- Turns the push of a rod into lift under one corner of a robot's 600 kg load platform, and turns the shaft that works the opposite corner.
- Datum: the shaft's axis and the crank's outer face. It swings 25 degrees to each side of the middle.
- Shaft: 25 mm, with two opposite keys 8 x 7 x 18, 4 mm deep in the shaft and rounded at one end.
- Lifting roller: 70 mm from the axis, on the outer side. Its stud is M10 x 1, 23 mm long, the first 11 plain. Load 3.1 kN.
- Rod pin: 20 mm, 70 mm from the axis and 90 degrees from the roller. One rod pushes with up to 7.0 kN, 6.5 mm outside the face; a second pulls the other way with up to 4.9 kN, 23.5 mm outside it.
- Net force across the pin's arm: up to 4.9 kN. Torque to the far corner: up to 217 N m.
- 200 a year.

Two arms at a right angle in one plane can be cut from plate, so the crank is laser-cut from 20 mm C45, then bored, tapped and broached.

The arms taper from a 25 mm hub radius to 17 at the tips. Near the hub the pin's arm is about 44 mm deep, and the stress is 4900 x 45 / (20 x 44² / 6) = 34 MPa. A 12 mm radius fills the corner between the arms.

The keys decide the steel. At the shaft's surface 217 N m make 17.4 kN. Two keys, each bearing on 3 x 14 mm of straight flank, see 207 MPa. One key would see 413, above the yield of C45 plate.

The rods pull the pin askew, so its seat is a press fit through the full 20 mm. The roller's hole also goes through: plain for the stud's shank, threaded beyond it.

The part in build123d (millimetres):

```python
"""Bell crank. Origin on the shaft's axis in the inner face; the outer face, where roller and rods sit, is at z = 20."""

from math import asin, cos, sin
from build123d import *

CLEAR = {3: 3.4, 4: 4.5, 5: 5.5, 6: 6.6, 8: 9, 10: 11, 12: 13.5}  # ISO 273 medium
LEAD_IN = 0.5
LEVER = 70
LEVER_T = 20
LEVER_HUB_R = 25
LEVER_TIP_R = 17
SHAFT_END_D = 25
KEY_WIDTH = 8
LINK_PIN_D = 20
STUD_D = 10
PIN_BOLT = 12


def belt_shape(r0, r1, distance):
    """Two circles along x and the tangents between them."""
    lean = asin((r0 - r1) / distance)
    a, b = (r0 * sin(lean), r0 * cos(lean)), (distance + r1 * sin(lean), r1 * cos(lean))
    with BuildSketch() as shape:
        with BuildLine():
            Line(a, b)
            ThreePointArc(b, (distance + r1, 0), (b[0], -b[1]))
            Line((b[0], -b[1]), (a[0], -a[1]))
            ThreePointArc((a[0], -a[1]), (-r0, 0), a)
        make_face()
    return shape.sketch


def turned(points):
    """Adds the solid of a half section (radius, z) about the z axis."""
    with BuildSketch(Plane.XZ) as half:
        Polygon(*points, align=None)
    revolve(half.sketch, Axis.Z)


def bores(points, d, z0, z1, lead_in=0):
    """Cuts holes along z from z0 to z1, chamfered at both mouths."""
    r = d / 2
    side = [(r + lead_in, z0), (r, z0 + lead_in), (r, z1 - lead_in), (r + lead_in, z1)] if lead_in else [(r, z0), (r, z1)]
    with BuildPart() as tool:
        turned([(0, z0), *side, (0, z1)])
    with Locations(*points):
        add(tool.part, mode=Mode.SUBTRACT)


def block(x, y, z, mode=Mode.ADD):
    """A box between the limits x, y and z."""
    with Locations((sum(x) / 2, sum(y) / 2, sum(z) / 2)):
        Box(abs(x[1] - x[0]), abs(y[1] - y[0]), abs(z[1] - z[0]), mode=mode)


KEYWAY_TO = SHAFT_END_D / 2 + 3.3
arm_r = LEVER_TIP_R
seat = LEVER_T

with BuildPart() as part:
    with BuildSketch() as side:
        add(belt_shape(LEVER_HUB_R, LEVER_TIP_R, LEVER))
        if arm_r:
            add(belt_shape(LEVER_HUB_R, arm_r, LEVER).rotate(Axis.Z, 90))
            fillet(side.vertices().sort_by_distance((LEVER_HUB_R, LEVER_HUB_R))[0], 12)
    extrude(amount=LEVER_T, dir=(0, 0, 1))
    bores([(0, 0)], SHAFT_END_D, 0, LEVER_T, LEAD_IN)
    block((-KEYWAY_TO, KEYWAY_TO), (-KEY_WIDTH / 2, KEY_WIDTH / 2), (0, LEVER_T), Mode.SUBTRACT)
    bores([(LEVER, 0)], STUD_D, 0, LEVER_T)  # plain for the stud's shank, threaded below it
    if seat == LEVER_T:
        bores([(0, LEVER)], LINK_PIN_D, 0, LEVER_T, LEAD_IN)
    elif seat:
        with Locations((0, LEVER, LEVER_T)):
            CounterSinkHole(LINK_PIN_D / 2, LINK_PIN_D / 2 + LEAD_IN, seat, counter_sink_angle=90)
            Hole(CLEAR[PIN_BOLT] / 2)

result = part.part
```
